The right flank of a small quadcopter needs a removable cover that keeps grass off the electronics and lets air through. 2,000 a year.

Datum: aircraft centre on the bottom plate; nose to -y, right side to -x; mm.
- Round posts, 3.5 across and 24 high, at (-12.3, -42.3) and (-12.3, 42.8); no tools to fit.
- Circuit board edge at x = -13.5 from y = -18 to 17.5, then x = -12 to y = 34.
- Motor leads cross the plate at y = 8 to 14 and -8 to -14, up to 1.3 high.
- A transmitter fills y ±15.7 out to x = -16, from 11.3 up. Its sockets must stay reachable.
- A floating camera cradle has flanges from 19 up, ahead of y = -18, and damper feet that hang below them to 18.3. Its side plate, x = -10 to -11.5, has screw heads out to x = -12.3, ends at y = -25.7 and should be stopped after about 1 mm if the lens is hit.
- Propeller tips pass x = -18.1 at y = ±34.4.
- The nose bumper stands 1.5 high ahead of y = -47.

Polycarbonate is tough and springs back, which suits a thin cover with clips. It is moulded with a 1 mm wall, about 0.8 mm where the face steps in and out.

Each end has a square seat, 3.56 mm wide, for the post. A claw with a 0.45 mm barb narrows the way in to 3.11 mm, so the claw and the wall behind it spring about 0.4 mm. How often they can do so is to be tested.

Solid, the fins beyond the seats would be about 3.2 mm thick in front and 2.5 mm at the rear, and would sink and hold voids. Both are therefore cored from the inside to 1 mm walls; the thickest spot left is about 1.7 mm, in the corner behind the front seat. Cross ribs of 0.7 mm, two in front and three at the rear, keep the fin's side of each seat stiff.

The height follows the neighbours: 17 mm in front, 1.3 mm below the cradle's damper feet; 9.6 mm in the middle, 1.7 mm under the transmitter; and 23.9 mm at the rear. Two arches, 1.9 mm high, let the motor leads through. The inner face stays at least 0.6 mm from the board. A rib stands 1 mm behind the cradle's side plate as its stop, and overlaps it by 0.6 mm.

Rows of 1 mm slots and square holes admit air. Raised patches of 0.3 mm mark the outside.

The model, in build123d:

```python
"""Right side guard."""

from build123d import *

STANDOFF_L = 24
STANDOFF_D = 3.5
STANDOFF_X, STANDOFF_FRONT, STANDOFF_REAR = 12.3, -42.3, 42.8
GUARD_WALL, GUARD_X, GUARD_IN, GUARD_OUT, GUARD_SEAT, GUARD_JAW = 1, 15.1, 14, 15.9, 3.56, 10.9
GUARD_FACE = [(GUARD_X, -35.6), (GUARD_IN, -34), (GUARD_IN, -22), (GUARD_X, -20.2), (GUARD_X, -13), (GUARD_OUT, -11.7), (GUARD_OUT, 11.7), (GUARD_X, 13),
              (GUARD_X, 20.6), (GUARD_IN, 22.2), (GUARD_IN, 34), (GUARD_X, 35.8)]
GUARD_FRONT_FIN = [(GUARD_X - GUARD_WALL, STANDOFF_FRONT), (GUARD_JAW, STANDOFF_FRONT), (GUARD_JAW, -44.8), (13.4, -48.3), (14.5, -48.3), (GUARD_X, -47)]
GUARD_REAR_FIN = [(GUARD_X, 43.2), (14.8, 44.7), (13.7, 45.8), (13.7, 47.9), (12.4, 47.9), (GUARD_JAW, 45.8), (GUARD_JAW, STANDOFF_REAR), (GUARD_X - GUARD_WALL, STANDOFF_REAR)]
GUARD_TOP, GUARD_LOW, GUARD_FRONT_TOP, GUARD_ARCH = STANDOFF_L - 0.1, 9.6, 17, 1.9
GUARD_SIDE = [(-45.2, 0, 0.5), (-48.2, 3.2, 1), (-48.2, 8.8, 1), (-43.6, GUARD_FRONT_TOP, 1), (-17, GUARD_FRONT_TOP, 1.5), (-17, GUARD_LOW, 1.5), (16.8, GUARD_LOW, 1.5),
              (16.8, GUARD_TOP, 1.2), (45.8, GUARD_TOP, 0.4), (45.8, 19.6, 0.5), (47.8, 16, 1), (47.8, 6, 1), (45.8, 3.4, 0.5), (45.8, 0, 0.4), (16.6, 0, 0.6),
              (16, GUARD_ARCH, 0.6), (5, GUARD_ARCH, 0.6), (4, 0, 0.6), (-5.6, 0, 0.6), (-6.6, GUARD_ARCH, 0.6), (-16, GUARD_ARCH, 0.6), (-16.6, 0, 0.6)]
GUARD_SHOULDER = [(GUARD_X - GUARD_WALL, GUARD_FRONT_TOP), (GUARD_X - GUARD_WALL - 0.6, 14.4), (GUARD_JAW, 13), (GUARD_JAW, GUARD_FRONT_TOP)]  # (x, height)
CLAW_T, CLAW_Z, CLAW_H, CLAW_TIP, CLAW_BARB, CLAW_BARB_X = 1, 3, 12, 10.6, 0.45, 11.1  # the inner jaw of each clip
SEAT_FIN_R, SEAT_CLAW_R = 1.2, 0.4  # the seat is square, so that the wall behind it springs with the claw
SLOT_W, SLOT_PITCH = 1, 2.05
SLOT_BANKS = [(-18.7, 15.1, [-27.3, -23.4, -23.4, -27.3, -27.3, -23.4]), (-16, 7.9, [-2.8, -5.3, -2.8]), (16, 7.9, [2.8, 5.3, 2.8]),
              (37.8, 21.4, [31.8, 31.8, 28.8, 28.8, 31.8, 31.8, 28.8, 28.8])]  # common end, top row, each row's other end
VENT_ROWS, VENT_PITCH = [(-34.8, 13.6, 5), (21.4, 21.5, 8)], 2.7
EMBOSS_H = 0.3
EMBOSSES = [(GUARD_X, [(-39.5, 3.7), (-37.8, 2.5), (-37.8, 14.6), (-39.5, 13.4)]),
            (GUARD_IN, [(-32, 14.3), (-28.6, 11), (-25.8, 11), (-25.8, 12.2), (-30.2, 16.4), (-32, 16.4)]),
            (GUARD_IN, [(-32, 2.5), (-29.4, 2.5), (-29.4, 10.2), (-32, 10.2)]),
            (GUARD_IN, [(23.8, 3.9), (25.4, 3.9), (25.4, 19.3), (23.8, 18.4)]),
            (GUARD_IN, [(26.5, 16.9), (27.9, 16.9), (27.9, 18.4), (31, 20.6), (31, 21.7), (28, 21.7), (26.5, 20.3)]),
            (GUARD_IN, [(26.5, 10.3), (27.9, 10.3), (27.9, 15.3), (26.5, 15.3)]),
            (GUARD_IN, [(26.5, 2.8), (27.8, 1.5), (33, 1.5), (33, 2.9), (27.9, 5.6), (27.9, 9), (26.5, 9)])]
# The fins are cored from the inside: each core in plan as (x, y), and the heights between its cross ribs
FIN_CORES = [([(GUARD_JAW - 1, -45.1), (GUARD_X - GUARD_WALL, -45.1), (GUARD_X - GUARD_WALL, -46.8), (13.1, -49), (GUARD_JAW - 1, -49)],
              [(0, 4), (4.7, 9), (9.7, STANDOFF_L)]),
             ([(GUARD_JAW - 1, 45.6), (12.7, 45.6), (12.7, 49), (GUARD_JAW - 1, 49)],
              [(0, 6.7), (7.4, 10.5), (11.2, 12.8), (13.5, STANDOFF_L)])]
FIN_NOTCH_Y, FIN_NOTCHES = 46, (14.4, 12, 9.6)
CRADLE_STOP, CRADLE_STOP_Z, CRADLE_PLAY = (1, 4.6), 12, 1  # a rib behind the cheek takes a knock on the lens
PIVOT_Y = -28.7
FLANGE_Z = 0.7
CHEEK = [(-8.8, FLANGE_Z + 0.1, 0), (-8.8, -1.5, 1.5), (-6.6, -4, 1.5), (-8.2, -7, 1.5), (-7.2, -9.6, 1.5), (-9.6, -13.2, 2.5), (-6, -16.6, 4), (3, -17.3, 2.8), (3, FLANGE_Z + 0.1, 0)]


def profile(corners, plane=Plane.XY):
    """A face through corners (x, y) or (x, y, radius)."""
    with BuildSketch() as sketch:
        with BuildLine():
            FilletPolyline([c[:2] for c in corners], radius=[c[2] if len(c) > 2 else 0 for c in corners], close=True)
        make_face()
    face = sketch.face()
    return plane * (face if face.normal_at().Z > 0 else -face)


def clip_seat(y, way):
    """The room for a standoff between fin and claw, open to the inside; the claw's barb has a ramp each way."""
    half, back = GUARD_SEAT / 2, STANDOFF_X + STANDOFF_D / 2
    corners = [(CLAW_TIP - 1, -half, 0), (back, -half, SEAT_FIN_R), (back, half, SEAT_CLAW_R), (CLAW_BARB_X + CLAW_BARB, half, 0), (CLAW_BARB_X, half - CLAW_BARB, 0),
               (CLAW_TIP, half, 0), (CLAW_TIP - 1, half, 0)]
    return [(x, y + way * v, r) for x, v, r in corners]


CLIPS = [(STANDOFF_FRONT, 1), (STANDOFF_REAR, -1)]  # place, and the side on which the claw stands


def make_left_side_guard():
    """A slotted panel with a clip at each end that snaps round a standoff."""
    inner = [(x - GUARD_WALL, y) for x, y in reversed(GUARD_FACE)]
    outside = Plane.YZ.offset(GUARD_OUT + 1)
    with BuildPart() as guard:
        extrude(profile(GUARD_FRONT_FIN + GUARD_FACE + GUARD_REAR_FIN + inner), STANDOFF_L)
        extrude(profile(GUARD_SIDE, Plane.YZ), GUARD_OUT + 1, mode=Mode.INTERSECT)
        extrude(profile(GUARD_SHOULDER, Plane.XZ.offset(-STANDOFF_FRONT)), 2 * GUARD_SEAT, mode=Mode.SUBTRACT)
        for y, way in CLIPS:
            with Locations((CLAW_TIP, y + way * (GUARD_SEAT / 2 + CLAW_T) / 2, CLAW_Z)):
                Box(GUARD_X - CLAW_TIP - GUARD_WALL / 2, GUARD_SEAT / 2 + CLAW_T, CLAW_H, align=(Align.MIN, Align.CENTER, Align.MIN))
            extrude(profile(clip_seat(y, way)), STANDOFF_L, mode=Mode.SUBTRACT)
        with Locations((GUARD_JAW, PIVOT_Y + CHEEK[-1][0] + CRADLE_PLAY, CRADLE_STOP_Z)):
            Box(GUARD_IN - GUARD_JAW, *CRADLE_STOP, align=(Align.MIN, Align.MIN, Align.CENTER))
        for x, shape in EMBOSSES:
            extrude(profile([(y, z, 0.4) for y, z in shape], Plane.YZ.offset(x)), EMBOSS_H)
        for core, bays in FIN_CORES:
            for low, high in bays:
                extrude(profile(core, Plane.XY.offset(low)), high - low, mode=Mode.SUBTRACT)
        with BuildSketch(outside):
            for end, top, starts in SLOT_BANKS:
                for row, start in enumerate(starts):
                    with Locations(((start + end) / 2, top - row * SLOT_PITCH)):
                        SlotOverall(abs(end - start), SLOT_W)
            with Locations(*[(y, top - row * VENT_PITCH) for y, top, count in VENT_ROWS for row in range(count)]):
                RectangleRounded(SLOT_W, SLOT_W, 0.2)
            with Locations(*[(FIN_NOTCH_Y, z) for z in FIN_NOTCHES]):
                RectangleRounded(3, SLOT_W, 0.2, align=(Align.MIN, Align.CENTER))
        extrude(amount=-GUARD_OUT, mode=Mode.SUBTRACT)
    return guard.part


with BuildPart() as guard:
    add(make_left_side_guard())
    mirror(about=Plane.YZ, mode=Mode.REPLACE)

result = guard.part
```
